A lute string winds on this peg, and the player tunes by turning it with finger and thumb. Datum: the outer face of the cheek where it enters.

Near cheek: 9.5 mm thick, with a conical seat of 1:30 taper, 6.5 mm across at the datum. Far cheek: a plain 5.5 mm bore, also 9.5 mm long, with its outer face 51.4 to 55 mm from the datum depending on position. The string, 0.45 to 1.0 mm thick, coils between the cheeks, next to the near one.

It pulls with up to 40 N. The peg must hold by itself, turn with no more than 0.5 N m, take up wear, and come out when the string is off. Neighbouring pegs on the same side are 25.4 mm away. The seat is bare wood, used indoors. There are four in each lute, so 800 a year.

Friction in the cone does the holding, so the shank has the seat's 1:30 taper and the player wedges it by pushing while turning. With about 1.5 MPa on the seat and friction of 0.3, both estimates, it holds some 0.27 N m. The string asks for 0.14. The taper runs on for 9 mm outside the cheek, so the peg can go in further as it wears.

At the far end a parallel 5.45 mm tip turns freely in the 5.5 mm bore. The shank is 57.5 mm long and so passes through the widest position.

I turn it from rosewood with the grain along the shank. At 0.5 N m the 6.5 mm section sees about 9 MPa in torsion. A 1.5 mm cross hole, 13 mm in, takes the string's end and leaves 3.5 mm for the coil beside the cheek. The grip is 20 mm wide, which leaves 5.4 mm between neighbours, and is milled flat on two sides for the fingers.

The model, in CadQuery:

```python
"""Long peg."""

import cadquery as cq

PEG_D = 6.5
PEG_TAPER = 1 / 30
PEG_CHAMFER = 0.5
BEARING_D, PEG_PLAY, TAPER_END, TIP_START = 5.5, 0.05, -22, -26
TIP_R = (BEARING_D - PEG_PLAY) / 2
PEG_L = {"Long peg": 57.5, "Middle peg": 53, "Short peg": 48.5}  # three shank lengths suit the narrowing box
PEG_HOLE_D, PEG_HOLE_Z = 1.5, -13
COLLAR_Z, COLLAR_W, COLLAR_D = 9, 3, 8.5
GRIP_NECK, GRIP_W, GRIP_FLARE, GRIP_Z, PEG_TOP, GRIP_TIP = 7.2, 20, 100, 41, 44, 2
CROWN_H = PEG_TOP - GRIP_Z
CROWN_R = ((GRIP_W / 2) ** 2 + CROWN_H**2) / (2 * CROWN_H)  # centred on the peg's axis


def peg_r(z):
    return (PEG_D + z * PEG_TAPER) / 2


def peg_profile(length):
    """Radius and height along the peg: tip, taper, collar, flare and crown."""
    return (
        cq.Workplane("XZ")
        .moveTo(0, -length)
        .lineTo(TIP_R - PEG_CHAMFER, -length)
        .lineTo(TIP_R, PEG_CHAMFER - length)
        .lineTo(TIP_R, TIP_START)
        .lineTo(peg_r(TAPER_END), TAPER_END)
        .lineTo(peg_r(COLLAR_Z), COLLAR_Z)
        .threePointArc((COLLAR_D / 2, COLLAR_Z + COLLAR_W / 2), (GRIP_NECK / 2, COLLAR_Z + COLLAR_W))
        .radiusArc((GRIP_W / 2, GRIP_Z), GRIP_FLARE)
        .radiusArc((0, PEG_TOP), -CROWN_R)
        .close()
    )


GRIP_FLAT = [(GRIP_TIP / 2, PEG_TOP), (COLLAR_D / 2 + 0.2, COLLAR_Z + COLLAR_W)]


def make_peg(length):
    """Its origin is where it enters the cheek."""
    peg = peg_profile(length).revolve(360, (0, 0), (0, 1))
    # the grip's two flats
    flat = (
        cq.Workplane("XZ")
        .polyline([*GRIP_FLAT, (GRIP_W, GRIP_FLAT[1][1]), (GRIP_W, PEG_TOP)])
        .close()
        .extrude(GRIP_W, both=True)
    )
    hole = (
        cq.Workplane("XZ", origin=(0, 0, PEG_HOLE_Z))
        .circle(PEG_HOLE_D / 2)
        .extrude(GRIP_W / 2, both=True)
    )
    return peg.cut(flat).cut(flat.mirror("YZ")).cut(hole)


result = make_peg(PEG_L["Long peg"])
```
